Dusty air at up to 7,000 Pa below atmosphere passes through this joint, from a robot vacuum's floating roller housing up into a dust bin that the user drops in from above. The housing's roof has a collar 11.4 x 59.2 mm outside, with 3.1 mm corners, 1.5 mm high; the bin's flat underside lies 7.5 mm above the roof, with an opening of 8.2 x 56 mm in line with the collar. As the housing tilts, the gap at the collar's front grows to 8.6 mm, where the joint must still seal, and shrinks to 4.2 mm when the roller is raised, where it need only fold; 300,000 are needed a year.

The bin leaves by lifting, so the joint can be fixed only at the bottom and must press against the bin by itself. I make it 9.2 mm high for a 7.5 mm gap. The bin squeezes it by 1.7 mm, which leaves 0.6 mm at 8.6 mm. A height of 8.7 mm would leave only 0.1 mm there. That is too little to seal: a silicone moulding of this height alone varies by about 0.2 mm either way, and the housing and the bin add to it.

It also has to shrink to less than half its height without pushing the housing down hard. The wall therefore bulges out to one fold and returns, and bends there. Silicone, 1.1 mm thick measured level and about 0.98 mm square to the slanting walls, stays soft through this. Suction on the 7.1 mm of wall that stand free above the collar at the widest gap gives only about 0.3 MPa, as long as the bin holds the upper edge. Only friction does that, against an inward pull of about 0.025 N per mm of edge, and I have no sum that shows it is enough. The first mouldings must be tried at 7,000 Pa with the housing sunk: if the edge slips, the long sides are drawn in and the joint leaks.

The lower band is 10.9 x 58.7 mm inside, so it stretches by 0.25 mm a side over the collar and holds without glue. The upper edge is 9 x 56.8 mm inside, 0.4 mm clear of the bin's opening all round. A compression mould parts at the fold, and the rubber is stripped off its core.

The part in build123d (millimetres):

```python
"""Bellows, where it stands in the robot: x forward, y left, z up from the floor. The housing's roof is at z = 41.5."""

import math
from build123d import *

CUT = Mode.SUBTRACT


def polar(r, angle, about=(0, 0)):
    return about[0] + r * math.cos(math.radians(angle)), about[1] + r * math.sin(math.radians(angle))


HOOD_ROOF = 41.5
THROAT = (1.2, 9.4, -28, 28)
BIN_Z = 49


def outline(*circles):
    """The face inside a band drawn anticlockwise round circles (x, y, r); a negative r is a hollow."""
    runs = []
    for (x, y, r), (u, v, q) in zip(circles, circles[1:] + circles[:1]):
        normal = math.degrees(math.atan2(v - y, u - x) - math.acos((r - q) / math.hypot(u - x, v - y)))
        runs.append((normal, polar(r, normal, (x, y)), polar(q, normal, (u, v))))
    with BuildSketch(mode=Mode.PRIVATE) as sketch:
        with BuildLine():
            for (before, _, arrive), (after, leave, end), (x, y, r) in zip(runs[-1:] + runs, runs, circles):
                if r:
                    turn = (after - before) % 360 - (360 if r < 0 else 0)
                    ThreePointArc(arrive, polar(r, before + turn / 2, (x, y)), leave)
                Line(leave, end)
        make_face()
    face = sketch.face()
    return face if face.normal_at().Z > 0 else -face


def rect(x0, x1, y0, y1, r=0, grow=0):
    return outline(*[(x, y, r) for x, y in ((x0 - grow + r, y0 - grow + r), (x1 + grow - r, y0 - grow + r), (x1 + grow - r, y1 + grow - r), (x0 - grow + r, y1 + grow - r))])


def bellows_body(wall):
    """Stretched by 0.25 a side over the throat's collar; the bin presses it down by 1.7, of which 0.6 is left in front when the housing sinks."""
    with BuildPart() as body:
        for z, grow in ((HOOD_ROOF, 1.35), (HOOD_ROOF + 1.6, 1.35), (HOOD_ROOF + 4.4, 2.8), (BIN_Z + 1.7, 0.4)):
            with BuildSketch(Plane.XY.offset(z)):
                add(rect(*THROAT, 1.5 + grow + wall, grow + wall))
        loft(ruled=True)
    return body.part


with BuildPart() as bellows:
    add(bellows_body(1.1))
    add(bellows_body(0), mode=CUT)

result = bellows.part
```
